Three hundred a year of a small tension link, three to a gripper. It joins a sliding hub to a swinging finger bar.

The pins are 27 mm apart, both 4 e9 shoulder screws, and both ends sit in forks with a 5.2 mm gap. Measured from the hub pin, the floor of the hub's slot is 5.5 mm away, with 1.6 mm corner radii. At the other pin the bar's slot is free for 7.9 mm, and the bar is 13 mm wide; the link's end should not stand out of it.

The pull reaches 578 N. The link turns through 47° against the hub on each stroke, in light dust and coolant mist. Keep the mass down.

Pure tension of 578 N is a small load, so the forks set the shape. The link is a flat piece 5 mm thick, which leaves 0.2 mm of side play in the 5.2 mm gaps. I mill it from 6061-T6, both eyes in the same setup as the outline so that the 27 mm is repeatable, then anodise it.

The two eyes differ. At the hub the radius is 4.5 mm, which stays 1 mm off the slot's floor; the 0.3 mm edge breaks help it past the corner radii. The other eye has room, so it gets 6 mm, still inside the bar's half width of 6.5 mm.

The small eye is the weakest section: 578 / ((9 − 4) × 5) = 23 MPa. The waist is 7 mm wide and carries 578 / 35 = 17 MPa. Blends of 4 mm radius run it into the eyes. The holes are H7 and the pins run directly in them.

CAD program (CadQuery, mm):

```python
"""Short link."""

import cadquery as cq

LINK_LENGTH = 27
PIVOT_D = 4
TONGUE_T = 5
BREAK = 0.3
LINK_BIG_EYE_R, LINK_WAIST, LINK_BLEND_R = 6, 7, 4
LINK_SMALL_EYE_R = 4.5  # inside the hub's fork

small_eye = cq.Workplane("XY").circle(LINK_SMALL_EYE_R).extrude(TONGUE_T / 2, both=True)
big_eye = (
    cq.Workplane("XY")
    .center(LINK_LENGTH, 0)
    .circle(LINK_BIG_EYE_R)
    .extrude(TONGUE_T / 2, both=True)
)

link = (
    cq.Workplane("XY")
    .box(LINK_LENGTH, LINK_WAIST, TONGUE_T, centered=(False, True, True))
    .union(small_eye)
    .union(big_eye)
    .edges("|Z")
    .filter(lambda e: abs(abs(e.Center().y) - LINK_WAIST / 2) < 0.01)
    .fillet(LINK_BLEND_R)
)
link = (
    link.faces(">Z")
    .workplane(origin=(0, 0, 0))
    .pushPoints([(0, 0), (LINK_LENGTH, 0)])
    .hole(PIVOT_D)
)
link = link.faces("<Z or >Z").edges().chamfer(BREAK)

result = link
```
